The keyboard drawer of a welding machine needs a front, 120 a year. It closes an opening 646 mm wide in a flat sheet skin; the opening's top edge is at 596 mm above the floor and its lower side is open down to 535 mm. The drawer's tray, 610 mm wide and from 541 to 586 mm high, is fixed to the back of this front and starts 13.5 mm ahead of the skin. An operator in work gloves pulls and pushes it many times a day. It may stand up to 20 mm proud of the skin.

A plain strip of thin sheet this long would flap and show a sharp edge. Folding all four sides back makes a shallow pan, 670 x 66 mm and 15 mm deep, from 1.5 mm DC01. The long flanges make it over a hundred times stiffer than the flat strip.

The size comes from the opening. The pan overlaps it by 12 mm at each side, and runs from 536 to 602 mm, 6 mm over the top edge, so no gap shows. With the face 15 mm ahead of the skin, the rim meets the skin when the drawer shuts and the tray butts against the inside of the face.

Along all four sides, gloves meet bent edges of 3 mm radius on the outside. The flange rims are brushed by 0.2 mm, and the drawer is powder coated after welding. The eight flange ends at the open corners are brushed by 0.2 mm too: as the laser leaves them, they are sharp enough to catch a glove or cut a bare hand.

A plain face gives a glove no proper hold: when it is shut, fingers can hook only the 5 mm between its lower edge and the underside of the tray. So the face has a slot 120 mm wide and 30 mm high with rounded ends, in the middle of its width and centred 575 mm above the floor, its rims brushed by 0.2 mm. The slot's top is 6 mm below the opening's top edge, so fingers pass under the skin into the tray, which has no front wall.

The part in build123d (millimetres):

```python
"""Drawer front: x from its middle, y back from its outer face (the skin is at y = 15), z up from the floor."""

from functools import cache
from build123d import *

BRUSHED = 0.2
SKIN = 1.5
DRAWER_W = 670
DRAWER_Z = (536, 602)
DRAWER_T = 15
GRIP, GRIP_Z = (120, 30), 575  # slot for a gloved hand
RIGHT, BACK, UP = Vector(1, 0, 0), Vector(0, 1, 0), Vector(0, 0, 1)
DOWN = -UP
SIDES = (-1, 1)


def about(middle, width):
    return middle - width / 2, middle + width / 2


def mid(span):
    return (span[0] + span[1]) / 2


def block(x, y, z, mode=Mode.ADD):
    """A box between limits; a single number is a width about zero."""
    spans = [s if isinstance(s, tuple) else about(0, s) for s in (x, y, z)]
    with Locations(tuple(mid(s) for s in spans)):
        Box(*(abs(s[1] - s[0]) for s in spans), mode=mode)


def fold(a, b, out, way, leg, t):
    """A square bend (inside radius t) and its flange along the outer corner a to b; the sheet runs toward out and ends 2 t short."""
    with BuildSketch(Plane(a, x_dir=out, z_dir=out.cross(way))) as section:
        with BuildLine():
            CenterArc((-2 * t, 2 * t), 2 * t, 270, 90)
            Polyline((0, 2 * t), (0, leg), (-t, leg), (-t, 2 * t))
            CenterArc((-2 * t, 2 * t), t, 270, 90)
            Line((-2 * t, t), (-2 * t, 0))
        make_face()
    run = Vector(b) - Vector(a)
    extrude(section.sketch, amount=run.length, dir=run.normalized())


def break_cut_edges(sheet, t, size):
    """Chamfers both rims of each cut face of a sheet t thick; a size of 0 leaves it as the laser does."""
    across = lambda edge: abs(edge.length - t) < 1e-4
    if size:
        chamfer([e for face in sheet.faces() if any(map(across, face.edges())) for e in face.edges() if not across(e)], size)


@cache
def make_drawer_front(edge=BRUSHED):
    t, w, (z0, z1) = SKIN, DRAWER_W / 2, DRAWER_Z
    with BuildPart() as pan:
        for z, out in ((z0, DOWN), (z1, UP)):
            fold((2 * t - w, 0, z), (w - 2 * t, 0, z), out, BACK, DRAWER_T, t)
        for s in SIDES:
            fold((s * w, 0, z0 + 2.5 * t), (s * w, 0, z1 - 2.5 * t), RIGHT * s, BACK, DRAWER_T, t)
        break_cut_edges(pan.faces().filter_by(lambda face: face.center().Y > t), t, edge)  # rims and ends of the flanges, not where the face joins them
        block(DRAWER_W - 4 * t, (0, t), (z0 + 2 * t, z1 - 2 * t))
        with BuildSketch(Plane.XZ):
            with Locations((0, GRIP_Z)):
                SlotOverall(*GRIP)
        extrude(amount=-t, mode=Mode.SUBTRACT)
        break_cut_edges(pan, t, edge)  # the rims of the slot, the only cut faces still unbroken
    return pan.part


result = make_drawer_front()
```
